The front of the machine's base is a narrow nose that carries the injection unit. I need its bottom plate, which ties the nose together at the floor and takes the levelling screws.

Datum is the middle of the rear edge, where the nose meets the bed. Two 20 mm side webs stand on the plate with their inner faces 590 mm apart. Ribs outside them reach to 345 mm from the centreline. The nose ends at 1,440 mm. A cross wall stands from 1,355 to 1,375 mm and joins the webs. At the front edge two posts, 60 mm wide, stand on the outer corners.

Two M24 levelling screws come down from above at 1,400 mm, 235 mm to each side. Each carries about 10 kN while the machine is being set and afterwards. Oil and die spray will reach the plate. Quantity is 60 a year.

This plate has to join the feet of both webs and hold two loaded screws. I make it a single laser-cut rectangle of S235, 1,440 x 690 x 25 mm. Running it across the full width closes the nose into a box with the webs and the deck, which two separate strips would not do.

The thickness comes from the screws. The M24 holes are tapped straight into the plate, and 25 mm gives about one diameter of thread, so no nut or boss has to be welded on.

The screws stand only 25 mm in front of the cross wall, so the plate hardly bends: 10,000 N x 25 mm on a strip 100 mm wide, with 100 x 25² / 6 = 10,400 mm³, is 24 MPa. The holes are tapped before welding, since a levelling screw doesn't need an exact position.

CAD program (build123d, mm):

```python
"""Nose sole. The middle of its rear edge, from which the brief measures, lies at x = 335, y = 0; its underside is z = 0."""

from build123d import *

def grid(us, vs):
    return [(u, v) for u in us for v in vs]


CENTRE = ((0, 0),)
BASE_STEP = 335
BASE_FRONT = 1775
NOSE_HALF = 345
SOLE_T = 25
LEVELLERS = grid((1735,), (-235, 235))
ADD, CUT = Mode.ADD, Mode.SUBTRACT


def across(axis, a, b):
    """The sketch plane of a feature that runs from a to b along an axis. Its u and v are the other two axes, in the order x, y, z."""
    return {"X": Plane.YZ.offset(min(a, b)), "Y": Plane.XZ.offset(-max(a, b)), "Z": Plane.XY.offset(min(a, b))}[axis]


def block(x0, x1, y0, y1, z0, z1, mode=ADD):
    with Locations(((x0 + x1) / 2, (y0 + y1) / 2, (z0 + z1) / 2)):
        Box(abs(x1 - x0), abs(y1 - y0), abs(z1 - z0), mode=mode)


def boss(axis, d, a, b, places=CENTRE, mode=ADD):
    with Locations(*[across(axis, a, b).location * Pos(u, v) for u, v in places]):
        Cylinder(d / 2, abs(b - a), align=(Align.CENTER, Align.CENTER, Align.MIN), mode=mode)


def holes(axis, d, a, b, places=CENTRE):
    boss(axis, d, a, b, places, CUT)


with BuildPart() as sole:
    block(BASE_STEP, BASE_FRONT, -NOSE_HALF, NOSE_HALF, 0, SOLE_T)
    holes("Z", 24, 0, SOLE_T, LEVELLERS)

result = sole.part
```
